- Job: holds a therapy kit in its carton and presents it neatly when the lid opens.
- Carton inside: 343 x 279 mm, 80 mm high.
- Pump unit, 350 g: 160 x 132 mm in plan, corners R32, 67 mm high on its feet. It is widest 25 mm above its base. From one long side a 15.5 mm round socket juts out 7 mm, 20 mm off the middle and 25 mm up. It must be easy to lift out by hand.
- Soft glove, 200 g: about 230 x 145 mm as laid down, with 1 m of 8.5 mm hose coiled round it.
- Ball, 75 mm across, and a mains adapter of 36 x 44 x 23 mm with 16 mm pins, 80 g together; a thin lead goes with them.
- 20,000 a year, at low cost.

Three loads share one layer, so the tray is a single sheet with three pockets. I vacuum form it from 1 mm flocked polystyrene: one tool, and a soft face without a second step.

It measures 342 x 278 mm, which leaves 0.5 mm a side in the carton, and stands 61.5 mm high. All pockets reach down to one floor. Their walls lean 3° so that the sheet leaves the tool.

The unit's pocket is 166 x 138 mm at the top. At the unit's widest level this leaves about 1 mm a side, so it can hardly slide. One notch clears the air socket, and another on the opposite side lets a thumb in beside the unit.

The glove gets 256 x 147 mm. Sixteen round ribs stiffen the long, thin walls of this pocket. Ball, adapter and lead share a pocket of 163 x 90 mm. The floor edges are rounded at 4 mm, so that the sheet thins less there. It does thin: the formed tray has about 2.8 times the area of its plan (2,700 against 950 cm²), so 1 mm of sheet ends up at about 0.35 mm on average, not the even 1 mm of the model. The ball's pocket is 60 mm deep and only 90 mm wide, so plugs must press the warm sheet down into the pockets, or the corners of the floor come out far thinner still.

The model, in CadQuery:

```python
"""Tray, as it stands in the carton: z = 0 is the underside of the carton's floor, which is CARD thick, and the long side runs along y."""

import math

import cadquery as cq

CARD = 0.7
TRAY_X, TRAY_Y, TRAY_TOP, TRAY_CORNER = 278, 342, CARD + 61.5, 14
TRAY_WALL, TRAY_DRAFT, TRAY_EDGE = 1, 3, 2.5
FLOOR = CARD + TRAY_WALL  # of all pockets
POCKETS = (  # centre x, centre y, length, width, corner
    (0, 86, 256, 147, 15),  # glove
    (-46, -77, 138, 166, 34),  # pump unit
    (83, -76.5, 90, 163, 15),  # ball and adapter
    (-110, -78, 30, 28, 13),  # thumb notch
    (20, -57, 20, 26, 9),  # notch for the air socket
)
STEP_AT, STEP_SIZE, STEP_DEPTH = (25, -77), (50, 133), 4  # the wall between unit and ball is a little lower
POCKET_BLEND, FLOOR_BLEND = 4, 4
TRAY_RIB_R, TRAY_RIB_PITCH, TRAY_RIB_DRAFT, TRAY_RIB_DROP = 4, 42, 6, 3  # in the walls of the glove's pocket


def bore(d, start, end):
    return cq.Workplane("YZ").workplane(offset=start).circle(d / 2).extrude(end - start).val()


def rounded(length, width, corner):
    return cq.Sketch().rect(length, width).vertices().fillet(corner)


def pocket_plan(inset):
    glove, unit, ball, thumb, socket = [
        rounded(length + 2 * inset, width + 2 * inset, corner + inset).moved(cq.Location((x, y, 0)))
        for x, y, length, width, corner in POCKETS
    ]
    # The corners where the two notches run into the side walls of the unit's pocket
    x, y, length, width, _ = POCKETS[1]
    corners = cq.selectors.BoxSelector(
        (x - length / 2 - 2, y - width / 4, -1), (x + length / 2 + 2, y + width / 4, 1)
    )
    plan = cq.Sketch().face(unit).face(thumb).face(socket).clean()
    plan = plan.vertices(corners).fillet(POCKET_BLEND - inset).reset()
    return plan.face(glove).face(ball)


def pocket_room(face, inset):
    """The room of one pocket, drafted down to its floor."""
    depth = TRAY_TOP + inset - FLOOR
    rim = face.outerWire()
    foot = rim.offset2D(-depth * math.tan(math.radians(TRAY_DRAFT)), "intersection")[0]
    room = cq.Solid.makeLoft([rim, foot.moved(cq.Location((0, 0, -depth)))], True)
    return (
        cq.Workplane(obj=room.moved(cq.Location((0, 0, TRAY_TOP))))
        .faces("<Z")
        .edges()
        .fillet(FLOOR_BLEND + inset)
    )


def tray_ribs(inset):
    """Round ribs that grow out of the walls of the glove's pocket, from under its edge to its floor."""
    x, y, length, width, _ = POCKETS[0]
    rib = bore(2 * (TRAY_RIB_R - inset), 0, TRAY_TOP)
    ribs = []
    for turn, span, count in ((0, length, 3), (90, width, 5), (180, length, 3), (270, width, 5)):
        wall = cq.Location((x, y, TRAY_TOP - TRAY_RIB_DROP)) * cq.Location((0, 0, 0), (0, 0, 1), turn)
        for k in range(count):
            at = (span / 2 + TRAY_RIB_R, (k - (count - 1) / 2) * TRAY_RIB_PITCH, 0)
            ribs.append(rib.moved(wall * cq.Location(at, (0, 1, 0), 90 + TRAY_RIB_DRAFT)))
    return cq.Compound.makeCompound(ribs)


def tray_step(inset):
    """The room of the shallow step in the wall between two pockets, with an even wave at each end."""
    half, run = STEP_SIZE[1] / 2, 1.5 * STEP_DEPTH
    return (
        cq.Workplane("YZ", origin=(*STEP_AT, TRAY_TOP - inset))
        .moveTo(0, -STEP_DEPTH)
        .lineTo(half - run, -STEP_DEPTH)
        .tangentArcPoint((half, -STEP_DEPTH / 2), relative=False)
        .tangentArcPoint((half + run, 0), relative=False)
        .lineTo(half + run, STEP_DEPTH)
        .lineTo(0, STEP_DEPTH)
        .mirrorY()
        .extrude(STEP_SIZE[0] / 2, both=True)
    )


def tray_form(inset=0):
    """The solid under the tray's face, or under its back."""
    form = (
        cq.Workplane("XY", origin=(0, 0, CARD))
        .placeSketch(rounded(TRAY_X - 2 * inset, TRAY_Y - 2 * inset, TRAY_CORNER - inset))
        .extrude(TRAY_TOP - CARD - inset, taper=TRAY_DRAFT)
    )
    ribs = tray_ribs(inset)
    for face in pocket_plan(inset):
        form = form.cut(pocket_room(face, inset).cut(ribs))
    return (
        form.cut(tray_step(inset))
        .faces(">Z")
        .edges()
        .filter(lambda edge: edge.Length() > STEP_SIZE[0])
        .fillet(TRAY_EDGE - inset)
    )


# Trimmed square, it keeps a foot at each corner of its skirt
foot = cq.Workplane("XY", origin=(0, 0, CARD)).box(TRAY_X, TRAY_Y, TRAY_WALL, centered=(True, True, False))
tray = tray_form().union(foot).cut(tray_form(TRAY_WALL))

result = tray
```
